Six glass vessels hang by their rims from this cover of a warm water bath, 200 of which are made a year. From its centre, the vessels stand on y = 0 at x ±72.5, ±217.5 and ±362.5, with necks 108 mm across (ground within 0.3 mm) and flanges 134 mm; each full vessel weighs 14 N, and must hang within about 0.7 mm of its place. Each has two spring clamps on M3 screws at y ±77, pressing 32 N apiece, and the cover rests on 8 mm bath walls, 910 × 200 mm outside, with M3 threads at x 0 and ±420, y ±96. It comes off for cleaning.

I use 8 mm acrylic, routed and polished: it lets light into the bath and expands with the acrylic walls below. All holes are cut in one set-up, which keeps the vessel pitch true.

The vessel holes are 109 mm. The smallest neck, 107.7 mm, can then sit 0.65 mm off centre. A 0.5 mm lead-in guides the glass and still leaves the flange a 12 mm wide seat all round.

Between two holes 36 mm of material remains. If that strip alone carried a full vessel across 192 mm between the walls, it would see 14 × 192 / 4 = 672 N mm. Its section modulus is 36 × 8² / 6 = 384 mm³, so the stress is 1.8 MPa.

The clamp screws thread directly into the sheet. Six 3.4 mm clearance holes take the screws into the walls, so the deck lifts off without disturbing any cemented joint.

The model, in CadQuery:

```python
"""Deck."""

import cadquery as cq


def grid(xs, ys):
    return [(x, y) for x in xs for y in ys]


SIDES = (-1, 1)
CLEAR = {2: 2.4, 3: 3.4, 4: 4.5, 5: 5.5, 6: 6.6, 8: 9}  # ISO 273 clearance holes
LEAD_IN = 0.5
PITCH = 145
STATIONS = [(k - 2.5) * PITCH for k in range(6)]
BATH_W = 910
BATH_D = 200
BATH_T = 8
DECK_SCREW_XS = (-420, 0, 420)
DECK_SCREWS = grid(DECK_SCREW_XS, [s * (BATH_D - BATH_T) / 2 for s in SIDES])
VESSEL_D = 108
DECK_HOLE = VESSEL_D + 1
CLAMP_Y = 77
CLAMPS = grid(STATIONS, (-CLAMP_Y, CLAMP_Y))

deck = (
    cq.Workplane("XY")
    .box(BATH_W, BATH_D, BATH_T, centered=(True, True, False))
    .faces(">Z")
    .workplane(origin=(0, 0, BATH_T))
    .pushPoints(grid(STATIONS, [0]))
    .cskHole(DECK_HOLE, DECK_HOLE + 2 * LEAD_IN, 90)
    .pushPoints(CLAMPS)
    .hole(3)
    .pushPoints(DECK_SCREWS)
    .hole(CLEAR[3])
)

result = deck
```
